At the nose of a cave rover a 14 mm round bar keeps rocks off the front wall, and one of these parts holds it near each end. Taking the bar's axis as datum, the upright wall lies 16.5 mm behind it, is 5 mm thick and can be reached from inside; a cover's skirt stands 2.5 mm proud of the wall from 3 mm above the axis upward. The rover may lean its whole 410 N on a rock at one end of the bar. Four parts a year are needed, and they get wet and gritty.

Rocks push mainly toward the wall, so the part is a short solid block behind the bar. The full 410 N on a bore of 14.2 × 24 mm is 1.2 MPa, which sintered PA12 carries easily, and four a year are simply printed and painted.

The back bears on the wall from 1 mm above the axis down to 26 mm below it. Higher up it is cut back by 5.5 mm, which leaves 3 mm to the cover's skirt.

Two tapping screws come from inside the wall, 13 mm below the bar's axis and 12 mm apart, into 3.2 mm holes 12 mm deep. No heads show outside, and at least 4 mm of nylon stays between holes and bore. The front slopes from the bar down to the foot, so a stone slides off. Round the bar the wall is 3.9 mm at its thinnest. The bar is glued in.

The part in CadQuery (millimetres):

```python
"""Guard block. Its origin is the bar's axis; z runs along the bar."""

import cadquery as cq

COVER_PLAN = ((-18, 118), (8, 152), (108, 160), (136, 184), (310, 184))  # the left half
TUB_INSET = 2.5
GUARD_X = 324
GUARD_D = 14
GUARD_BLOCK = 24

back = COVER_PLAN[-1][0] - TUB_INSET - GUARD_X
lug = (
    cq.Workplane("XY")
    .polyline([(back, -26), (back + 10, -26), (11, -8), (11, 8), (6, 13), (-6, 13), (-11, 8), (-11, 1), (back, 1)])
    .close()
    .extrude(GUARD_BLOCK / 2, both=True)
    .faces(">Z")
    .workplane(origin=(0, 0, 0))
    .hole(GUARD_D + 0.2)
)
screw_holes = (
    cq.Workplane("YZ", origin=(back, 0, 0))
    .pushPoints([(-13, z) for z in (-6, 6)])
    .circle(3.2 / 2)
    .extrude(12)
)

result = lug.cut(screw_holes)
```
